- Closes the round opening in a robot arm's hub, through which a wire harness enters on the axis.
- Hub: opening 156 mm across in a flat machined face, with six M5 threads evenly spaced on a 174 mm circle.
- A bought conduit elbow sits on the cover's outside, centred on the axis. It has a 43.4 mm spigot, a 66 mm flange 4 mm thick and two M4 screws opposite each other on a 56 mm circle.
- The harness runs on through the hub to four plugs further up the arm, each of which passes a 44 mm hole. It stays in the arm whenever the hub is opened.
- Load: only the pull of a light conduit loop. Weld spatter and smoke outside.
- One such opening on each of 400 arms a year.

The plugs would pass the hole of a closed disc one by one, but such a disc goes on or off only with the harness unplugged and drawn out of the arm. So the cover is two identical half discs, 800 a year, that close round the harness from both sides. Each is laser cut from 3 mm DC01 and powder coated. Sheet steel shrugs off spatter and needs no tool.

The outer radius is 95 mm, which covers the 78 mm opening and leaves 8 mm outside the screw circle. Three 5.5 mm holes in each half take half of the hub's six threads.

In the middle, each half has a notch of 22 mm radius. Together they make a 44 mm hole for the 43.4 mm spigot. The halves stop 0.1 mm short of the centre line, so coating and cutting error do not hold them apart.

Each half has one tapped M4 hole, 28 mm from the centre and square to the seam. The elbow's flange then bridges the seam and ties the halves together.

CAD program (CadQuery, mm):

```python
"""Shoulder cover."""

import math
import cadquery as cq

CLEAR = {3: 3.4, 4: 4.5, 5: 5.5, 6: 6.6, 8: 9, 10: 11, 12: 13.5, 16: 18}


def evenly(count, first=0):
    return [first + 360 * k / count for k in range(count)]


def polar(radius, angle, centre=(0, 0)):
    return centre[0] + radius * math.cos(math.radians(angle)), centre[1] + radius * math.sin(math.radians(angle))


GLAND_HOLE = 44
GLAND_PCD = 56
GLAND_SCREW = 4
HUB2_MOUTH = 78
ARM_COVER_ANGLES = evenly(6, 30)
SEAM = 0.1
THICKNESS = 3


def half_cover(half_width):
    """Two halves close round the harness, so that they go on and off with it in place; a conduit elbow is screwed across their seam."""
    notch = GLAND_HOLE / 2
    right, left = (half_width - 3, 3 + SEAM), (3 - half_width, 3 + SEAM)
    notch_right, notch_left = (notch + 2, 2 + SEAM), (-notch - 2, 2 + SEAM)
    # where the short straight lines meet the rim and the notch
    rim_angle = 2 * math.degrees(math.atan2(right[1], right[0]))
    notch_angle = 2 * math.degrees(math.atan2(notch_right[1], notch_right[0]))
    return (
        cq.Workplane("XY")
        .moveTo(notch_right[0], SEAM)
        .lineTo(right[0], SEAM)
        .threePointArc(polar(3, (rim_angle - 90) / 2, right), polar(3, rim_angle, right))
        .lineTo(*polar(half_width, rim_angle))
        .threePointArc((0, half_width), polar(half_width, 180 - rim_angle))
        .lineTo(*polar(3, 180 - rim_angle, left))
        .threePointArc(polar(3, 225 - rim_angle / 2, left), (left[0], SEAM))
        .lineTo(notch_left[0], SEAM)
        .threePointArc(polar(2, -45 - notch_angle / 2, notch_left), polar(2, -notch_angle, notch_left))
        .lineTo(*polar(notch, 180 - notch_angle))
        .threePointArc((0, notch), polar(notch, notch_angle))
        .lineTo(*polar(2, 180 + notch_angle, notch_right))
        .threePointArc(polar(2, 225 + notch_angle / 2, notch_right), (notch_right[0], SEAM))
        .close()
        .extrude(THICKNESS)
    )


screws = (
    cq.Workplane("XY")
    .pushPoints([polar(HUB2_MOUTH + 9, a) for a in ARM_COVER_ANGLES[:3]])
    .circle(CLEAR[5] / 2)
    .extrude(THICKNESS)
)
gland_screw = cq.Workplane("XY").center(0, GLAND_PCD / 2).circle(GLAND_SCREW / 2).extrude(THICKNESS)

result = half_cover(HUB2_MOUTH + 17).cut(screws).cut(gland_screw)
```
